A sponsor wants its name to travel with a delivery robot, on the thin mast at the robot's side.

Requirements for the sign:
- At least 180 cm2, readable from both sides, in blue.
- The mast is a round tube of 8 mm; the sign stands out from it towards the robot's middle.
- Heights above the ground: the opening lid sweeps up to about 912 mm, so stay above 915. The lamp's collar starts at 1,230.
- Wind of 15 m/s presses with about 160 N/m2.
- People brush past it, so it must give way and have no sharp outer corners.
- Staff replace it without taking the mast down.
- Sun and rain all year; 200 a year.

I use 1 mm polycarbonate: stiff enough to stay readable, yet it bends and springs back when someone brushes it. Blue sheet needs no paint, and an opaque one keeps the name on one face from showing through the other. It must be a UV-stabilised outdoor grade, as plain polycarbonate turns yellow and brittle in the sun.

A blank sheet would show only a colour, so both faces carry the sponsor's name in white letters. They are cut on a plotter from cast vinyl film, an outdoor grade that its maker approves for polycarbonate, and go on after the sheet is deburred and cleaned. The name runs up the sign in a field of 50 x 220 mm at the middle of each face. That leaves 14 mm to each long edge, clear of the ties, and 31 mm to each end. The film is only about 0.1 mm thick, so the program draws the sheet alone.

The sign is 78 mm wide and 282 mm high, about 217 cm2 after rounding. It hangs from 921 to 1,203 mm, clear of lid and collar. The wind presses with 0.0217 x 160 = 3.5 N.

One straight edge lies along the mast. Three 3.5 mm holes, 5 mm in from that edge, take cable ties of black, UV-stabilised nylon. Staff snip the ties to change the sign. The two outer corners have a radius of 26 mm for people's hands and sleeves. The outline is cut on a CNC router and deburred, as a laser browns and chars polycarbonate. Another sponsor's shape costs only a new file.

CAD program (CadQuery, mm):

```python
"""Banner. From the mast's axis, at its lower edge. Both faces get the sponsor's name in white film, 50 x 220 at their middle."""

import cadquery as cq

MAST_D = 8
BANNER_Z, BANNER_W, BANNER_T, BANNER_R, TIES = (921, 1203), 78, 1, 26, (932, 1061, 1189)

TIE_HOLE_X = MAST_D / 2 + 5

result = (
    cq.Workplane("XY")
    .moveTo(MAST_D / 2, 0)
    .rect(BANNER_W, BANNER_Z[1] - BANNER_Z[0], centered=False)
    .extrude(BANNER_T)
    .edges("|Z and >X")
    .fillet(BANNER_R)
    .cut(
        cq.Workplane("XY")
        .pushPoints([(TIE_HOLE_X, z - BANNER_Z[0]) for z in TIES])
        .circle(3.5 / 2)
        .extrude(BANNER_T)
    )
)
```
